- Sits on the outside of a robot's forearm at the elbow. It closes the reducer's oil room and carries a swinging lever and the motor's flange.
- Datum: the elbow's axis and the forearm's middle plane, z = 0.
- Forearm: face at z 85, bore 245. Sixteen M12 screws arrive from the reducer on a 270 circle. They hold reducer and forearm together by friction, at up to 9,300 N m.
- Lever: on two ball bearings 160 × 200 × 20, side by side from z 124 to 164, over a 1 mm shim. The lever itself starts at z 114.
- Motor flange: face 172 across at z 164, spigot 84 × 22, six M10 screws on a 122 circle. It clamps the bearings' inner rings.
- A pinion shaft passes through the middle. Runs warm, with oil inside.
- 400 a year.

The screws settle the material. To carry 9,300 N m by friction at 0.15, each must clamp with 9,300 / (16 × 0.135 × 0.15) = 29 kN, and their threads are in this piece. I use 7075-T6 and a rim 24 thick, two diameters of M12 thread.

All else is round about one axis, so it is turned from a sawn bar. A spigot centres it in the forearm with 0.02 of play and carries an O-ring. The rim ends at z 109, leaving 5 mm to the lever.

A shoulder of 172 backs the bearings' inner rings. The motor's flange must clamp them, not land on the journal. The shim and two rings, each up to 0.25 under its 20 mm, fill 40.5 to 41, so a journal 41 mm long would leave them up to 0.5 loose. The shoulder is therefore at z 123.7, which leaves 40.3; the shim is peeled until the rings stand a few hundredths proud of the journal. The journal above it is 159.97, loose by 0.03, because aluminium grows more than the steel rings as it warms; a press fit would eat up the bearings' clearance. Between the journal and the 84 bore there are 38 mm of metal, enough for M10 threads 24 deep.

The model, in CadQuery:

```python
"""Elbow hub."""

import math
import cadquery as cq


class Bolts:
    def __init__(self, circle, count, size, first=0):
        self.circle = circle
        self.count = count
        self.size = size
        self.first = first


class Reducer:
    """A two-stage cycloidal reducer. Heights run from the carrier's face toward the spur gears."""

    def __init__(self, rim, pilot, flange, case_bolts):
        self.rim = rim
        self.pilot = pilot
        self.flange = flange
        self.case_bolts = case_bolts


PITCH = {3: 0.5, 4: 0.7, 5: 0.8, 6: 1, 8: 1.25, 10: 1.5, 12: 1.75, 14: 2, 16: 2, 20: 2.5, 24: 3}
TAP_DRILL = {3: 2.5, 4: 3.3, 5: 4.2, 6: 5, 8: 6.8, 10: 8.5, 12: 10.2, 14: 12, 16: 14, 20: 17.5, 24: 21}
EDGE = 0.6  # chamfer on turned edges
PILOT_SLIP = 0.02  # off each pilot that centres a pinion or the centre gear in its reducer
CORD_GROOVE = (4.2, 2.5)
SHOULDER_GEAR = Reducer(370, 320, (50, 80), Bolts(345, 16, 12, 11.25))
ELBOW_GEAR = Reducer(295, 245, (44, 71), Bolts(270, 16, 12, 11.25))
HOST = 50  # the lever's thickness
SHOULDER_Y = -70
ARM_FACE = SHOULDER_Y - SHOULDER_GEAR.flange[1]
ELBOW_Y = ARM_FACE - 6
FOREARM_HALF = -ELBOW_Y - ELBOW_GEAR.flange[1]
LEVER_Y = (114, 114 + HOST)
LEVER_BEARING = (160, 200, 20)  # 61832 C3, with 0.046 to 0.091 of radial clearance
LEVER_BEARING_Y = LEVER_Y[1] - 2 * LEVER_BEARING[2]
LEVER_JOURNAL = LEVER_BEARING[0] - 0.03
SHIM, SHIM_PEEL, HUB_SHOULDER = 1, 0.7, 172  # the shim lies under the bearings' inner rings; with the widest rings not quite so much is peeled off it, with the narrowest not quite 0.2, so that the flange clamps them
SHIM_Y = LEVER_BEARING_Y - SHIM + SHIM_PEEL
HUB_BOLTS = Bolts(122, 6, 10)
HUB_RING_Y, HUB_BORE = FOREARM_HALF - 8, 84


def up(z):
    return cq.Workplane("XY", origin=(0, 0, z))


def disc(d, z0, z1):
    return up(z0).circle(d / 2).extrude(z1 - z0)


def cord_groove(bore, z):
    """The groove of an O-ring that seals in this bore."""
    d = bore - 2 * CORD_GROOVE[1]
    return up(z - CORD_GROOVE[0] / 2).circle(d / 2 + 8).circle(d / 2).extrude(CORD_GROOVE[0])


# flange, pilot, shoulder and journal
flange = disc(ELBOW_GEAR.rim, FOREARM_HALF, 109).edges("%CIRCLE").chamfer(EDGE)
pilot = disc(ELBOW_GEAR.pilot - PILOT_SLIP, 70, FOREARM_HALF).faces("<Z").edges().chamfer(EDGE)
shoulder = disc(HUB_SHOULDER, 109, SHIM_Y).faces(">Z").edges().chamfer(EDGE)
journal = disc(LEVER_JOURNAL, SHIM_Y, LEVER_Y[1]).faces(">Z").edges().chamfer(EDGE)
body = flange.union(pilot).union(shoulder).union(journal)

# recess and bore
body = body.cut(disc(220, 69, 88)).cut(disc(HUB_BORE, 69, LEVER_Y[1] + 1))
body = body.edges(cq.selectors.RadiusNthSelector(0)).chamfer(EDGE)
body = body.faces("<Z").edges(cq.selectors.RadiusNthSelector(0)).chamfer(EDGE)

body = body.cut(cord_groove(ELBOW_GEAR.pilot, HUB_RING_Y))

# tapped holes: through the flange for the reducer's case, blind in the journal's end
case_bolts = ELBOW_GEAR.case_bolts
body = (
    body.copyWorkplane(up(109))
    .polarArray(case_bolts.circle / 2, case_bolts.first, 360, case_bolts.count)
    .hole(case_bolts.size, 109 - FOREARM_HALF + 1)
)
result = (
    body.copyWorkplane(up(LEVER_Y[1]))
    .polarArray(HUB_BOLTS.circle / 2, HUB_BOLTS.first, 360, HUB_BOLTS.count)
    .cboreHole(TAP_DRILL[HUB_BOLTS.size], HUB_BOLTS.size, 24, 24 + math.ceil(2 * PITCH[HUB_BOLTS.size]))
)
```
